- Cross member of a small lifting station's frame. The same piece serves in four places; the worst carries the lift's drive.
- Datum: middle of the rail.
- Posts or arms: 40 mm square, with inner faces 315 mm to each side.
- Two bearing pads are welded on top, 205 mm to each side. Each brings 400 N downward, belt tension included.
- A gearmotor and shaft add 100 N in the middle.
- All these loads act 73 mm to one side of the rail's centre line, so they also twist it.
- Damp wiping every day.
- 80 a year.

Because the loads hang 73 mm off the centre line, the rail must resist twist as well as bending. An open angle or channel is poor at that, so I use a closed tube, 40 x 40 x 2 mm, which also meets the posts face to face.

Bending in the middle is 60 N·m. Over a section modulus of about 3,500 mm³ that gives 17 MPa. The twist is 450 N x 73 mm = 33 N·m in each half, or about 6 MPa of shear.

The tube is 304, sawn to 630 mm and welded between its neighbours. The welds close both ends, so one 4 mm hole in the lower wall vents it. The other three places use the same length, which saves a second cutting size.

The part in build123d (millimetres):

```python
"""Low cross rail."""

import math
from collections import namedtuple
from build123d import *

X, Y, Z = (1, 0, 0), (0, 1, 0), (0, 0, 1)
CUT = Mode.SUBTRACT
COARSE = {4: 0.7, 5: 0.8, 6: 1, 8: 1.25, 10: 1.5, 12: 1.75, 16: 2, 24: 3}
Bore = namedtuple("Bore", "at along d depth thread pitch", defaults=(0, None))
Bar = namedtuple("Bar", "axis length w h wall holes", defaults=(0, 0, ()))


def vent(height, wall=2):
    """Lets the air out of a tube that is welded shut."""
    return (Bore((0, 0, -height / 2), Z, 4, wall),)


SMALL = 40
WALL = 2
LOW_Y = 335
LOW_CROSS = Bar("Y", 2 * LOW_Y - SMALL, SMALL, SMALL, WALL, vent(SMALL))
ACROSS = {"X": Plane.YZ, "Y": Plane.ZX, "Z": Plane.XY}


def at(origin, z=Z, x=None):
    """The place whose z and x point along the given directions."""
    return Plane(origin, x_dir=x or (Y if z[0] else X), z_dir=z).location


def rod(start, along, d, length, mode=Mode.ADD):
    with Locations(at(start, along)):
        Cylinder(d / 2, length, align=(Align.CENTER, Align.CENTER, Align.MIN), mode=mode)


def core(hole):
    """The drill for a hole."""
    return round(hole.d - (hole.pitch or COARSE[hole.d]) + 0.001, 1) if hole.thread else hole.d


def drill(holes):
    for hole in holes:
        rod(hole.at, hole.along, hole.d, hole.thread or hole.depth, CUT)
        if 0 < hole.thread < hole.depth:
            r = core(hole) / 2
            rod(hole.at, hole.along, 2 * r, hole.depth, CUT)
            with Locations(at(hole.at, hole.along) * Pos(0, 0, hole.depth)):
                Cone(r, 0, r / math.tan(math.radians(59)), align=(Align.CENTER, Align.CENTER, Align.MIN), mode=CUT)


bar = LOW_CROSS

with BuildPart() as part:
    with BuildSketch(ACROSS[bar.axis]):
        if not bar.h:
            Circle(bar.w / 2)
        elif bar.wall:
            RectangleRounded(bar.w, bar.h, 2 * bar.wall)
            RectangleRounded(bar.w - 2 * bar.wall, bar.h - 2 * bar.wall, bar.wall, mode=CUT)
        else:
            Rectangle(bar.w, bar.h)
    extrude(amount=bar.length / 2, both=True)
    drill(bar.holes)

result = part.part
```
